This soft sleeve covers the base of the thumb on a therapy glove and joins the wrist brace to the thumb's stall. The thumb, with room to move, needs 24 mm inside. From the centre of the brace's thumb opening, the stall begins 15.9 mm along the thumb and 3.4 mm away from the hand, turned 24° in that direction. A cloth tunnel 4 mm across, with the rod that drives the thumb, runs alongside, its centre 16 mm from the thumb's axis and square to the plane of that turn. The glove is washed often; 60 are needed a year.

Thumb and rod tunnel must share one cover that gives with the thumb. An elastic knitted tube with a 1 mm wall does that without a seam against the skin.

A round tube of 24 mm inside reaches only 12 mm from the axis, while the tunnel's outer side lies at 16 + 2 = 18 mm. I therefore stretch the section by 6 mm toward the rod. It becomes an oval of 26 × 32 mm outside, and the tunnel just fits under its crown.

The tube is set in a bend of 24° at 39 mm radius, which brings its end to 15.9 and 3.4 mm, square to the stall. Set this way, it does not wrinkle when the thumb rests. Because the rod lies square to the plane of the bend, it follows the same radius as the thumb's axis, and the sideways turn neither pulls nor pushes it. The crown is left open at the brace end, where the rod enters.

The part in CadQuery (millimetres):

```python
"""Thumb root. Bends sideways, away from the hand. Its crown stands open above the brace, and takes the rod in."""

import cadquery as cq

KNIT_T = 1
STALL_CROWN = 6
THUMB_D = 26
ROOT_BEND = 24
ROOT_R = 39

root = (
    cq.Workplane("YZ")
    .center(-STALL_CROWN / 2, 0)
    .slot2D(STALL_CROWN + THUMB_D, THUMB_D)
    .slot2D(STALL_CROWN + THUMB_D - 2 * KNIT_T, THUMB_D - 2 * KNIT_T)
    .revolve(ROOT_BEND, (0, -ROOT_R), (1, -ROOT_R))
)

result = root
```
